We need about 750,000 of these sheets a year for the core under a servo motor's magnets. The core is 125 mm long, in five packets of 25 mm.

Sizes are from the shaft axis. The shaft is 24.04 mm across. One straight key runs under all five packets, 4 mm wide, its top 13.5 mm from the axis. Each packet carries a ring of six arc magnets, 3 mm thick, with an inner radius of 20.05 mm; neighbouring arcs have parallel sides 3.4 mm apart. They are glued on, and the sheet must space them and back up the glue at 18 N m peak. To stop cogging, each ring has to stand 4° further round than the one before. I don't want five different sheets. The field in the core turns with it, so iron loss is small.

Since the field hardly changes in the core, 0.5 mm M400-50A is thin enough, and 250 sheets make the length. They are stamped, with bore and outline cut at one station to keep them concentric.

The 4° stagger comes from the bore. It has five key notches, 64° apart. The six ribs repeat every 60°, so turning a packet to its next notch moves the magnets' places by 4° and leaves the ribs' pattern otherwise unchanged. North and south repeat only every 120°, so the magnets are glued on after the packets are pressed onto the shaft, each 4° round from the like pole in the ring before. One die serves all five packets. Each notch is 4.04 wide and 1.8 deep, which clears the key's top by 0.3 mm.

The body is 40 mm across, which leaves 0.05 mm for glue. Six ribs, 3 wide and 1 high, stand between the magnets with 0.2 mm to each side. At peak torque a magnet pushes with about 18 / 0.0215 / 30 = 28 N, which a rib along its whole length takes easily. The 24 mm bore presses onto the shaft.

The model, in build123d:

```python
"""Rotor lamination."""

from build123d import *

STACK_AT = 50
STACK_L = 125
SLOTS = 18
POLES = 6
MAGNETS_IN_ROW = 5
ROTOR_SHEET_T = 0.5
SKEW_STEP = 360 / SLOTS / MAGNETS_IN_ROW  # the rings of magnets are staggered over one slot pitch, against cogging
INDEX_STEP = 360 / POLES + SKEW_STEP  # between the notches in a lamination's bore: each packet takes the key in the next one
CORE_D = 40
CORE_BORE = 24
CORE_RIB_W = 3
CORE_RIB_H = 1
CORE_KEY = dict(w=4, long=120, depth=2.5, hub=1.8, at=STACK_AT + STACK_L / 2)  # section and depths to DIN 6885
KEY_PLAY = 0.04

with BuildPart() as lamination:
    with BuildSketch():
        Circle(CORE_D / 2)
        with PolarLocations(CORE_D / 2, POLES, 180 / POLES):  # ribs that space the magnets and take their torque
            RectangleRounded(2 * CORE_RIB_H, CORE_RIB_W, 0.3)
        Circle(CORE_BORE / 2, mode=Mode.SUBTRACT)
        with PolarLocations(CORE_BORE / 2, MAGNETS_IN_ROW, 0, -MAGNETS_IN_ROW * INDEX_STEP):
            RectangleRounded(2 * CORE_KEY["hub"], CORE_KEY["w"] + KEY_PLAY, 0.2, mode=Mode.SUBTRACT)
    extrude(amount=ROTOR_SHEET_T)

result = lamination.part
```
